- Joins a small fan impeller to its motor's shaft in a vacuum-held cleaning robot.
- Shaft: steel, 3 mm h6, plain and round. The impeller is pushed on it once and never removed.
- Impeller hub: glass-filled nylon, 8 mm across and 9 mm long, moulded directly round this piece.
- Datum: the shaft's axis; the impeller's eye leaves a gap of only 0.3 mm, so the bore must run true.
- Speed up to 28,000 rpm; torque up to 25 mN m.
- The motor warms the shaft; the air is at most 40 °C.
- The hub must not creep along the shaft or turn on it.
- Yearly number: 60,000.

Nylon alone would relax round a 3 mm shaft and lose its grip when warm. A metal bore keeps it. Aluminium 6061 is light, so it adds little to the rotor, and it turns quickly from bar.

The bore is reamed to 2.98 mm H7. On an h6 shaft the interference is 0.004 to 0.020 mm, a press fit at both ends of the tolerance. Chamfering the mouth starts the shaft straight. Bore and outside are cut in one chucking, so they share an axis.

The outside is 5 mm across, which leaves 1.5 mm of nylon in the hub, and the bush is as long as the hub. A waist of 4.2 mm diameter and 2 mm width lies in the middle; the plastic fills it and cannot slide off. The torque makes 25/2.5 = 10 N at the outer surface, about 0.1 MPa. On a plain surface only the grip of the shrunk nylon would carry this. That grip relaxes when warm, just as it would on the bare shaft, and the hub could then turn on the bush. So the surface on both sides of the waist has a straight knurl: 31 grooves, 0.2 mm deep, at 0.5 mm pitch, 5 mm across the crests. It is rolled before the bore is drilled, so that the rolls cannot squeeze the bore. The plastic fills the grooves and cannot turn; the 10 N press on flanks of 31 × 0.2 × 7 = 43 mm², with about 0.2 MPa. The hold of the warm hub is still to be tested.

The model, in CadQuery:

```python
"""Impeller bush."""

import math
import cadquery as cq

LEAD_IN = 0.4
IMPELLER_HUB = (8, 42.5, 51.5)
BUSH_D, BUSH_BORE, BUSH_WAIST = 5, 2.98, (4.2, 2)  # the bore is reamed H7 and pressed on the h6 shaft
BUSH_KNURL = (31, 0.2)  # grooves and their depth, at 0.5 pitch; they stop the hub from turning when its grip relaxes


def turned(points):
    """An (r, z) outline revolved about Z."""
    return cq.Workplane("XZ").polyline(points).close().revolve(360, (0, 0, 0), (0, 1, 0))


def bore(d, z0, z1):
    """A hole with a lead-in at its mouth, z0."""
    way = math.copysign(LEAD_IN, z1 - z0)
    return turned([(0, z0), (d / 2 + LEAD_IN, z0), (d / 2, z0 + way), (d / 2, z1), (0, z1)])


def bush_profile():
    """The impeller's insert, from its top to its foot; the plastic fills the waist."""
    (_, nose, top), r, waist_r = IMPELLER_HUB, BUSH_D / 2, BUSH_WAIST[0] / 2
    upper, lower = (top + nose + BUSH_WAIST[1]) / 2, (top + nose - BUSH_WAIST[1]) / 2
    return [(r, top), (r, upper), (waist_r, upper), (waist_r, lower), (r, lower), (r, nose)]


def bush_blank():
    """The bush before it is bored, with a straight knurl on both sides of its waist."""
    (_, nose, top), (grooves, deep) = IMPELLER_HUB, BUSH_KNURL
    knurl = (
        cq.Workplane("XY", origin=(0, 0, nose))
        .polarArray(BUSH_D / 2, 0, 360, grooves)
        .polygon(4, 2 * deep)  # a square on its corner cuts a groove of 90 degrees
        .extrude(top - nose)
    )
    return turned([(0, top), *bush_profile(), (0, nose)]).cut(knurl)


_, nose, top = IMPELLER_HUB
result = bush_blank().cut(bore(BUSH_BORE, top, nose))
```
